Three bare aluminium bars, 12 high and 3 thick, run along the side of a transformer core under hot oil and must be held against a short circuit, which can push them with up to 100 N. Design the bracket that backs them. Its datum is an M6 bolt through the top face of a steel channel. The bars' inner faces lie 32.5 outboard of that bolt, with their middles at 0, 17 and 34 below the channel's top face. The channel's edge is 16.5 outboard, and the bracket must insulate the bars from it. A separate keeper bar closes over them with two M6 screws, 16 above and 50 below that face. Cables cross 25 above it, 19 to 29 outboard of the bolt. There are two to a transformer, 800 a year.

The bars hang beside the channel while the bolt stands on top of it, so the bracket is an angle: an arm on the channel and a leg that hangs down outside. Phenolic laminate insulates, takes threads and stands hot oil. It is cut on its side from 15 mm sheet, so the whole profile is one pass round.

The arm is 24 high, 1 mm under the cables, and reaches 15 mm behind the bolt, which gives it a heel against tipping. The bolt's head and washer rise to 29.6, but end 13 mm inboard of the cables. The leg is 12 thick and ends 58 below the channel's top. It keeps 4 mm of oil to the channel's edge. With 100 N on the lowest bar, the bending at the arm is 3.4 N m, or 9 MPa on a 15 x 12 section.

Both screw holes are tapped M6. The upper one is blind and stops short of the bolt's hole; the lower one comes out through the leg. All corners of the profile have a 3 mm radius.

The model, in build123d:

```python
"""Lead cleat."""

from build123d import *

PITCH = {4: 0.7, 6: 1, 10: 1.5, 12: 1.75}
TAP_DRILL = {4: 3.3, 6: 5, 10: 8.5, 12: 10.2, 22: 20.5}
DRILL_POINT = 0.3  # of the diameter, at 118 degrees
CLEAR = {4: 4.5, 6: 6.6, 10: 11, 12: 13.5}  # ISO 273 clearance holes
FLOOR_T = 3
FOOT_H = 40
FLOOR_Z = FOOT_H + FLOOR_T
PACKETS = [(90, 34), (80, 53), (70, 66), (60, 75), (45, 85)]  # strip width, and the stack's depth over it
WINDOW_H = 340
YOKE_H = PACKETS[0][0]
YOKE_PITCH = WINDOW_H + YOKE_H
BEAM_H = 70
ROD_X = 68
BOARD_T = 22
FLOOR_GAP = 5  # between the tank's floor and the core's frame
BEARER_Z = FLOOR_Z + FLOOR_GAP
LOW_YOKE_Z = BEARER_Z + BOARD_T + BEAM_H / 2
TOP_YOKE_Z = LOW_YOKE_Z + YOKE_PITCH
BEAM_TOP = TOP_YOKE_Z + BEAM_H / 2
END_RING_T = 10
COIL_Z = LOW_YOKE_Z + BEAM_H / 2 + BOARD_T
COIL_H = YOKE_PITCH - BEAM_H - 2 * BOARD_T
COIL_TOP = COIL_Z + COIL_H
WINDING_TOP = COIL_TOP - END_RING_T
BAR_W = 12
BAR_T = 3
TAIL_H = 57
LINK_LAP = 16
RUN_X = 102  # from the core's middle to the middle of the bars' thickness
SHORT_LINK_H, NEUTRAL_H, LONG_LINK_H = 33, 50, 67
LINK_Z = WINDING_TOP + TAIL_H - LINK_LAP
LINK_RUNS = [LINK_Z + h - BAR_W / 2 for h in (SHORT_LINK_H, NEUTRAL_H, LONG_LINK_H)]
CLEAT_T = 15
CLEAT_H = 82
CLEAT_HEEL = 15
CLEAT_LEG = 12
CLEAT_R = 3
CLEAT_SCREWS, CLEAT_TAP = 66, 18  # spacing and depth of the keeper's screws
CLEAT_X, CLEAT_Z = RUN_X - BAR_T / 2, LINK_RUNS[1]  # the middle of the face on which the bars lie
CLEAT_ARM = CLEAT_Z + CLEAT_H / 2 - BEAM_TOP
CLEAT_TAPS = [CLEAT_Z - BEAM_TOP + way * CLEAT_SCREWS / 2 for way in (-1, 1)]
BUNDLE_SEAT = 9
SEAT_MOUTH_R = 1
BUNDLE_X = CLEAT_X + BAR_T - BUNDLE_SEAT / 2


def corners_at(sketch, *points):
    """The corners of a sketch that lie at these points."""
    return [v for v in sketch.vertices() if any(abs(v.X - x) + abs(v.Y - y) < 1e-3 for x, y in points)]


def stepped(z, *steps, point=0):
    """Half section of a stepped shaft or bore that begins at z; each step is a diameter and the z where it ends. A drill's point reaches further."""
    points = [(0, z)]
    for d, end in steps:
        points += [(d / 2, points[-1][1]), (d / 2, end)]
    with BuildSketch(Plane.XZ) as section:
        Polygon(*points, (0, points[-1][1] + point), align=None)
    return section.sketch


def blind_thread(d, z, end):
    """Half section of a tapped hole from z to end, drilled three pitches deeper."""
    way = 1 if end > z else -1
    return stepped(z, (d, end), (TAP_DRILL[d], end + way * 3 * PITCH[d]), point=way * DRILL_POINT * TAP_DRILL[d])


seats = ()

face, foot = CLEAT_X - ROD_X, CLEAT_ARM - CLEAT_H
with BuildPart() as part:
    with BuildSketch(Plane.XZ) as outline:
        Polygon((-CLEAT_HEEL, 0), (face - CLEAT_LEG, 0), (face - CLEAT_LEG, foot), (face, foot), (face, CLEAT_ARM), (-CLEAT_HEEL, CLEAT_ARM), align=None)
        fillet(outline.vertices(), CLEAT_R)
        for z in seats:
            with Locations((face, z)):
                SlotCenterToCenter(2 * (CLEAT_X - BUNDLE_X), BUNDLE_SEAT, mode=Mode.SUBTRACT)
            fillet(corners_at(outline, (face, z - BUNDLE_SEAT / 2), (face, z + BUNDLE_SEAT / 2)), SEAT_MOUTH_R)
    extrude(amount=CLEAT_T / 2, both=True)
    Hole(CLEAR[6] / 2)
    for z in CLEAT_TAPS:
        revolve(Pos(face, 0, z) * Rot(0, -90, 0) * blind_thread(6, 0, CLEAT_TAP), Axis((0, 0, z), (1, 0, 0)), mode=Mode.SUBTRACT)

result = part.part
```
